- Job: last gear of a cleaning disc's drive. It turns the disc's shaft at a quarter of the pinion's speed.
- Datum: the shaft's axis, with z = 0 on the small shoulder that carries the gear.
- Shaft: 10 mm round with four flats, 8.2 mm across, from z = 0 to 14.7. A thrust ring lies at z = 14.7 and should keep the gear from climbing. A bush flange lies below, at z = -0.8.
- Pinion: steel, 9 teeth, module 0.8, 20 degrees, profile shift +0.55, axis 18.44 mm away, from z = -0.5 to 11.5.
- Above z = 8.7 another wheel passes 7.1 mm from the shaft's axis.
- Torque 1 N m running, 2.1 N m at worst, both ways, at 70 rpm; greased.
- 200,000 a year.

A quarter of the speed from nine teeth means 36 teeth. At the 14.4 mm pitch radius the worst torque gives 2.1 / 0.0144 = 146 N. Over a face of 8 mm that is about 60 MPa at the tooth root, so I choose nylon with 30% glass, injection moulded. The face ends 0.7 mm below the passing wheel.

A solid gear would sink and shrink unevenly. The middle is therefore a 2.2 mm web between hub and rim, recessed from both faces.

The bore has four flats, 8.35 mm across, so torque needs no key. Above the teeth a round sleeve of about 13 mm diameter continues to 0.2 mm below the thrust ring. It stops the gear from climbing off its shoulder and still clears the passing wheel by about 0.6 mm.

CAD program (CadQuery, mm):

```python
"""Output gear. Here z is counted from the glass: the shoulder that carries the gear, z = 0 in the brief, lies at GEAR_Z = 18.8."""

import math
import cadquery as cq

RIB_DRAFT = 0.6
SPUR_MODULE = 0.8
GEAR_TEETH = 36
SPUR_W = 8
BACKLASH, PRESSURE_ANGLE = 0.09, 20  # off each gear's teeth
BEARING_T = 1
UPPER_SEAT_Z = 35.2
SHIM_T = 0.5
END_PLAY = 0.2
GEAR_Z = 18.8
SHAFT_D = 10
SHAFT_GEAR_AF = 8.2
SHAFT_SHOULDER_Z = UPPER_SEAT_Z - BEARING_T - END_PLAY - SHIM_T


def post(z0, z1, d, draft=RIB_DRAFT):
    """Round boss or core pin from its root at z0 to its tip at z1, d across at the tip."""
    high = abs(z1 - z0)
    root_r = d / 2 + high * math.tan(math.radians(draft))
    return cq.Workplane(
        obj=cq.Solid.makeCone(root_r, d / 2, high, cq.Vector(0, 0, z0), cq.Vector(0, 0, z1 - z0))
    )


def polar(radius, degrees):
    return radius * math.cos(math.radians(degrees)), radius * math.sin(math.radians(degrees))


def gear_plan(plane, module, teeth, heights=(1, 1.25), thinner=BACKLASH):
    """Involute teeth with round roots, one of them on +x."""
    pitch_r = module * teeth / 2
    pressure = math.radians(PRESSURE_ANGLE)
    base_r, tip_r, root_r = pitch_r * math.cos(pressure), pitch_r + module * heights[0], pitch_r - module * heights[1]
    thick = module * math.pi / 2 - thinner

    def half_angle(r):
        roll = math.acos(min(base_r / r, 1))
        return math.degrees(thick / 2 / pitch_r + math.tan(pressure) - pressure - math.tan(roll) + roll)

    start = max(base_r, root_r + module / 4)
    flank = [(r, half_angle(r)) for r in (start, 0.6 * start + 0.4 * tip_r, tip_r)]
    step = 360 / teeth
    plan = plane.moveTo(*polar(start, -flank[0][1]))
    for k in range(teeth):
        rising, falling = ([polar(r, k * step + side * a) for r, a in flank] for side in (-1, 1))
        plan = (
            plan.threePointArc(rising[1], rising[2])
            .lineTo(*falling[2])
            .threePointArc(falling[1], falling[0])
            .threePointArc(polar(root_r, (k + 0.5) * step), polar(start, (k + 1) * step - flank[0][1]))
        )
    return plan.close()


top, middle, hub_r, rim_r = GEAR_Z + SPUR_W, GEAR_Z + SPUR_W / 2, 6.6, 11.6
base = cq.Workplane("XY", origin=(0, 0, GEAR_Z))

# web in the middle
floor = middle - 1.1
recess = (
    cq.Workplane("XZ")
    .polyline([(hub_r, GEAR_Z), (hub_r + 0.1, floor), (rim_r - 0.1, floor), (rim_r, GEAR_Z)])
    .close()
    .revolve(360, (0, 0, 0), (0, 1, 0))
    .faces(">Z")
    .edges()
    .fillet(0.5)
)

# Four flats on a round.
shaft_hole = (
    base.circle((SHAFT_D + 0.15) / 2)
    .extrude(SPUR_W)
    .intersect(base.rect(SHAFT_GEAR_AF + 0.15, SHAFT_GEAR_AF + 0.15).extrude(SPUR_W))
)

gear = (
    gear_plan(base, SPUR_MODULE, GEAR_TEETH)
    .extrude(SPUR_W)
    .cut(recess)
    .cut(recess.mirror("XY", (0, 0, middle)))
    .union(post(top, SHAFT_SHOULDER_Z - 0.2, 2 * hub_r - 0.3))
    .cut(shaft_hole)
    .cut(post(SHAFT_SHOULDER_Z, top, SHAFT_D + 0.3))
)

result = gear
```
